A rover's electronics deck needs a light cover against sun and dust. One panel covers the left or right half. Positions are from the body's middle: x to the rear, y outward.
- It lies on two cross spars at x = ±195 and on a lengthwise spar at y = 110, which runs rearward from x = 202. M3 screws pass at (−195, 130), (195, 130), (209, 110) and (232, 110), through the spars into the deck. Nothing else holds the spars, which carry the wings.
- The body ends at x = −254. The rear wing starts at x = 252, the side wing at y = 292.
- A mast post, 55 mm square, stands at (−140, 0). The cover must come off while the mast and its head stay on.
- An antenna with an Ø18 base rises at (−133, 138).
- It carries only its own weight.
- The same piece should serve both sides; two a year.

Since the mast stays, the roof is split along the middle and each half lifts away past the post. A flat sheet with plain holes has no upper or lower face, so one shape turned over makes the other half.

It is 504 × 289.6 mm and leaves 0.8 mm between the halves. The notch round the mast clears the post by 3 mm. The antenna's hole is Ø22 and clears its base by 2 mm. Four Ø3.4 holes take the spar screws. With both halves unscrewed the spars are loose, and the rear wing, which overhangs the body, would tip off. So one half comes off at a time, and its screws go back into the spars before the other half is loosened.

With only its own weight to carry, 1 mm of 6061-T6 will do. Taken as a strip between the cross spars, 390 mm apart, it sags about 1.4 mm. Twice the thickness would add 0.4 kg to each half, high on the rover.

Everything is cut by laser in one flat blank, with no bends. Paint protects the surface.

CAD program (CadQuery, mm):

```python
"""Roof panel. Half the roof's middle; turned over, it is the other half. Each lifts off past the mast."""

import cadquery as cq

CLEAR = {2: 2.4, 3: 3.4, 4: 4.5, 5: 5.5, 6: 6.6, 8: 9}
BODY_L = 508
ANTENNA_AT = (-133, 138)
SPAR_X = 195
SPAR_SCREW_Y = 130
ROOF_T = 1
ROOF_HALF = 290
REAR_X = 252
REAR_SPAR_Y = 110
REAR_FEET = (209, 232)
MAST_X = -140
POST_W = 55
SIGNS = (-1, 1)


def window(u0, u1, v0, v1, radius):
    """Rounded rectangle (u0, u1, v0, v1), as thick as the roof."""
    return (
        cq.Workplane("XY", origin=(u0, v0, 0))
        .box(u1 - u0, v1 - v0, ROOF_T, centered=False)
        .edges("|Z")
        .fillet(radius)
    )


ROOF_HOLES = [(i * SPAR_X, SPAR_SCREW_Y) for i in SIGNS] + [(x, REAR_SPAR_Y) for x in REAR_FEET]

panel = window(-BODY_L / 2, REAR_X - 2, 0.4, ROOF_HALF, 2)
panel = panel.cut(
    window(MAST_X - POST_W / 2 - 3, MAST_X + POST_W / 2 + 3, -POST_W / 2 - 3, POST_W / 2 + 3, 3)
)
panel = (
    panel.faces(">Z")
    .workplane(origin=(0, 0, ROOF_T))
    .pushPoints(ROOF_HOLES)
    .hole(CLEAR[3])
    .faces(">Z")
    .workplane(origin=(0, 0, ROOF_T))
    .pushPoints([ANTENNA_AT])
    .hole(22)
)

result = panel
```
